Two uprights in a furnace's control cabinet carry the plate on which the switchgear is mounted. Design one upright to serve in both places.

- It stands between the cabinet's floor and top, which are 521.5 mm apart.
- The mounting plate's back lies against its front face. The plate is held by M6 screws on the upright's centreline, 93 and 423 mm above the floor, driven from the front.
- Plate and switchgear weigh an estimated 9 kg, so each upright carries about 9 × 9.81 / 2 = 44 N. Fitters also push on the plate when they tighten terminals.
- Sideways room: a floor channel begins 22.5 mm from the centreline of one upright, a fan 30 mm from that of the other.
- Dry air, inside the cabinet.
- Quantity: 120 a year.

The weight is small; what matters is that the plate doesn't give when a screwdriver leans on it. A flat strip of 40 x 2 mm has a second moment of 40 × 2³ / 12 = 27 mm⁴. Folding on two flanges, 20 mm deep overall, raises it to about 5,600 mm⁴. The post is therefore a channel of 2 mm DC01, laser-cut and folded.

At 40 mm wide it stays 2.5 mm clear of the floor channel. The flanges point to the rear, so the plate has a flat face to lie on.

Both ends of the web are folded back as tabs, 32 mm wide and 20 mm deep. They lie flat on floor and ceiling for welding, so no separate feet are needed. The tabs are narrower than the space between the flanges, and the flanges stop 4 mm short of each end, so the folds don't collide.

Two 8.7 mm holes take self-clinching M6 nuts, because 2 mm of sheet would hold only two turns of thread.

The model, in CadQuery:

```python
"""Post. A channel whose ends are folded in as tabs for welding; built about its middle."""

import cadquery as cq

SHEET = 1.5  # painted steel
STOUT = 2.0  # floor, posts, brackets
SIDES = (-1, 1)
CLINCH = {3: (4.2, 6.3, 1.5), 4: (5.4, 7.9, 2), 6: (8.7, 11, 4)}  # shank, body, height
CAB_H = 525
CAB_Z = 110
CAB_TOP = CAB_Z + CAB_H
FLOOR_Z = CAB_Z + STOUT
CEILING_Z = CAB_TOP - SHEET
CAB_IN_H = CEILING_Z - FLOOR_Z
POST_X = (-90, 480)
POST_W = 40
POST_DEPTH = 20
PLATE_X = sum(POST_X) / 2
PLATE_Z = 370
PLATE_SCREWS = [(x - PLATE_X, s * 165) for x in POST_X for s in SIDES]


def channel(plane, width, height, t):
    """Section of a U that stands on its back."""
    x = width / 2
    return (
        cq.Workplane(plane)
        .moveTo(-x, height)
        .lineTo(-x, 2 * t)
        .tangentArcPoint((-x + 2 * t, 0), relative=False)
        .lineTo(x - 2 * t, 0)
        .tangentArcPoint((x, 2 * t), relative=False)
        .lineTo(x, height)
        .lineTo(x - t, height)
        .lineTo(x - t, 2 * t)
        .tangentArcPoint((x - 2 * t, t), relative=False)
        .lineTo(-x + 2 * t, t)
        .tangentArcPoint((-x + t, 2 * t), relative=False)
        .lineTo(-x + t, height)
        .close()
    )


post = channel("XY", POST_W, POST_DEPTH, STOUT).extrude(CAB_IN_H / 2 - 2 * STOUT, both=True)
tabs = channel("ZY", CAB_IN_H, POST_DEPTH, STOUT).extrude(POST_W / 2 - 2 * STOUT, both=True)
holes = (
    cq.Workplane("XZ")
    .pushPoints([(0, PLATE_Z + z - FLOOR_Z - CAB_IN_H / 2) for _, z in PLATE_SCREWS[:2]])
    .circle(CLINCH[6][0] / 2)
    .extrude(POST_DEPTH, both=True)
)

result = post.union(tabs).cut(holes)
```
